Design the output shaft of a small servo, with its gear. Levels count forward from the case's rear face.

- Bearings: 2 × 6 × 2.3 mm from level 7.5, and 4 × 7 × 2 mm from 16.73, which goes on from the front. Both must slide on.
- A pinion of 10 teeth, module 0.3, 20°, shift +0.5, drives the shaft on centres of 4.8 mm; its teeth are free from 13.75 to 16.55. Behind them, 6.9 mm wheels turn on its axis. The bay is 7.1 mm across.
- A 0.15 mm shim lies behind the front bearing.
- Arms with the standard 4 mm, 15-tooth servo spline push on from level 20 and stop on the shaft's end at 22.9. Some are held by an M2 centre screw.
- An angle magnet's holder pushes on behind the rear bearing, between 6 and 7.4, always at the same angle to the spline.

Stall torque is 470 N·mm. Quantity: 3,000 a year.

The spline's root lies 0.3 mm below the front journal and ends only 1.2 mm in front of the bearing, so a hob can't run out there without cutting into the bearing's seat. The whole part is therefore metal injection moulded in 16MnCr5 and case-hardened; only the two journals carry grinding stock.

The centres give 22 teeth with a shift of -0.5. The wheel is 6.9 mm across and 2.6 mm wide, since its teeth carry 470 / 3.3 = 142 N at stall. Its front face leaves 0.03 mm of end play at the shim.

The journals are ground to 1.995 and 3.995 mm, so both bearings slide on. The spline is 3.96 mm outside and passes through the front one. Behind the wheel the shaft is about 2.5 mm, which clears the neighbouring wheels by 0.1 mm, and its step down to the rear journal forms the bearing's shoulder.

A flat at the inner end, 0.6 mm from the axis and in line with a spline tooth, sets the magnet's angle; the step where it ends stops the holder. The M2 thread is 3 mm deep. Around it the spline's root sees about 71 MPa in torsion.

CAD program (build123d, mm):

```python
"""Output gear. z = 0 is the wheel's rear face, at level 13.95, and z runs forward."""

from math import acos, cos, pi, radians, sin, tan
from build123d import *

EDGE_BREAK = 0.15
FLOOR_LEVEL = 9
MODULE = 0.3
WHEEL_TEETH = 22
PRESSURE_ANGLE, SHIFT, TOPPING, BACKLASH = 20, 0.5, 0.05, 0.02  # pinions are shifted out and topped, wheels shifted in
FAST_FACE = 0.7
FOURTH_FACE = 1.6
OUTPUT_FACE = 2.6
WHEEL_GAP, LAST_GAP = 0.3, 0.2  # overlapping wheels stay 0.1 apart with all their float and rock
SHIM_THICK = 0.15
GEAR_1_LEVEL = FLOOR_LEVEL + SHIM_THICK
GEAR_2_LEVEL, GEAR_3_LEVEL, GEAR_4_LEVEL = (GEAR_1_LEVEL + k * (FAST_FACE + WHEEL_GAP) for k in (1, 2, 3))
OUTPUT_LEVEL = GEAR_4_LEVEL + FOURTH_FACE + LAST_GAP
REAR_BEARING, REAR_LEVEL = (2, 6, 2.3), 7.5  # 692
FRONT_BEARING = (4, 7, 2)  # MR74, the largest that passes the spline and fits the case
REAR_JOURNAL_D, FRONT_JOURNAL_D = REAR_BEARING[0] - 0.005, FRONT_BEARING[0] - 0.005  # g5, so that the case parts without a load on the balls
SPLINE_MODULE, SPLINE_TEETH, SPLINE_D, SPLINE_ANGLE = 0.25, 15, 4, 30  # 4 mm servo spline, 15 teeth
SPLINE_LEVEL = 19.9
SPLINE_LONG = 3
SHAFT_D = 2.5
CENTRE_THREAD, CENTRE_PITCH, CENTRE_DEEP, CENTRE_DRILL_DEEP = 2, 0.4, 3, 6  # M2, for the screw of a plain horn
KEY_LEVEL, KEY_LONG, KEY_FLAT = 7.35, 1.3, 0.6  # a flat under the spline's first tooth clocks the magnet carrier, and its shoulder stops it
SHAFT_LEVEL, SHOULDER_LEVEL = KEY_LEVEL - KEY_LONG, REAR_LEVEL + REAR_BEARING[2]
DRAFT = 0.5


def polar(r, angle):
    return r * cos(angle), r * sin(angle)


def tip_d(teeth, shift):
    return MODULE * (teeth + 2 + 2 * shift) - (2 * TOPPING if shift > 0 else 0)


def involute(module, teeth, shift, angle, thinned, root_d, outside_d):
    """A toothed outline with one tooth on +x. Where the gap runs deep under the base circle, its root is fully rounded."""
    pitch, angle, root, tip = module * teeth / 2, radians(angle), root_d / 2, outside_d / 2
    base, step = pitch * cos(angle), 2 * pi / teeth
    start = max(base, root)

    def half(r):
        lean = acos(min(base / r, 1))
        return (module * (pi / 2 + 2 * shift * tan(angle)) - thinned) / (2 * pitch) + tan(angle) - angle - tan(lean) + lean

    rounded = root / (1 - sin(step / 2 - half(start)))
    foot = rounded if rounded < start else root
    with BuildSketch() as outline:
        with BuildLine():
            for a in (k * step for k in range(teeth)):
                for side in (-1, 1):
                    ThreePointArc(*[polar(r, a + side * half(r)) for r in (start, (start + tip) / 2, tip)])
                    if root < start:
                        Line(polar(foot, a + side * half(start)), polar(start, a + side * half(start)))
                ThreePointArc(polar(tip, a - half(tip)), polar(tip, a), polar(tip, a + half(tip)))
                ThreePointArc(polar(foot, a + half(start)), polar(root, a + step / 2), polar(foot, a + step - half(start)))
        make_face()
    return outline.sketch


def gear_outline(teeth, shift):
    return involute(MODULE, teeth, shift, PRESSURE_ANGLE, BACKLASH, MODULE * (teeth + 2 * shift - 2.5), tip_d(teeth, shift))


def spline_outline(tight=0.0):
    """The spline, with every face set in by half of tight."""
    return involute(SPLINE_MODULE, SPLINE_TEETH, 0, SPLINE_ANGLE, tight / cos(radians(SPLINE_ANGLE)), SPLINE_MODULE * (SPLINE_TEETH - 1.5) - tight, SPLINE_D - 0.04 - tight)


def turned(*profile):
    """A solid of revolution about z, from (radius, z) corners."""
    with BuildPart() as part:
        with BuildSketch(Plane.XZ):
            Polygon(*profile, align=None)
        revolve(axis=Axis.Z)
    return part.part


def output_blank(stock=0.0):
    """Wheel, shaft and spline in one; stock is left on the two journals for grinding."""
    rear_r, front_r, shaft_r = REAR_JOURNAL_D / 2 + stock, FRONT_JOURNAL_D / 2 + stock, SHAFT_D / 2
    end, shoulder, neck = (level - OUTPUT_LEVEL for level in (SHAFT_LEVEL, SHOULDER_LEVEL, SPLINE_LEVEL))
    with BuildPart() as gear:
        extrude(gear_outline(WHEEL_TEETH, -SHIFT), OUTPUT_FACE)
        add(turned((0, end), (rear_r - EDGE_BREAK, end), (rear_r, end + EDGE_BREAK), (rear_r, shoulder), (shaft_r + shoulder * tan(radians(DRAFT)), shoulder), (shaft_r, 0),
                   (front_r, OUTPUT_FACE), (front_r, neck), (0, neck)))
        with Locations((KEY_FLAT, 0, end)):
            Box(SHAFT_D, SHAFT_D, KEY_LONG, align=(Align.MIN, Align.CENTER, Align.MIN), mode=Mode.SUBTRACT)
        with BuildSketch(Plane.XY.offset(neck)):
            add(spline_outline())
        extrude(amount=SPLINE_LONG)
        tip, r = neck + SPLINE_LONG, SPLINE_D / 2
        add(turned((r - 0.25, tip), (r + 0.25, tip - 0.5), (r + 0.25, tip)), mode=Mode.SUBTRACT)
    return gear.part


with BuildPart() as gear:
    add(output_blank())
    with Locations((0, 0, SPLINE_LEVEL + SPLINE_LONG - OUTPUT_LEVEL)):
        CounterBoreHole((CENTRE_THREAD - CENTRE_PITCH) / 2, CENTRE_THREAD / 2, CENTRE_DEEP, CENTRE_DRILL_DEEP)

result = gear.part
```
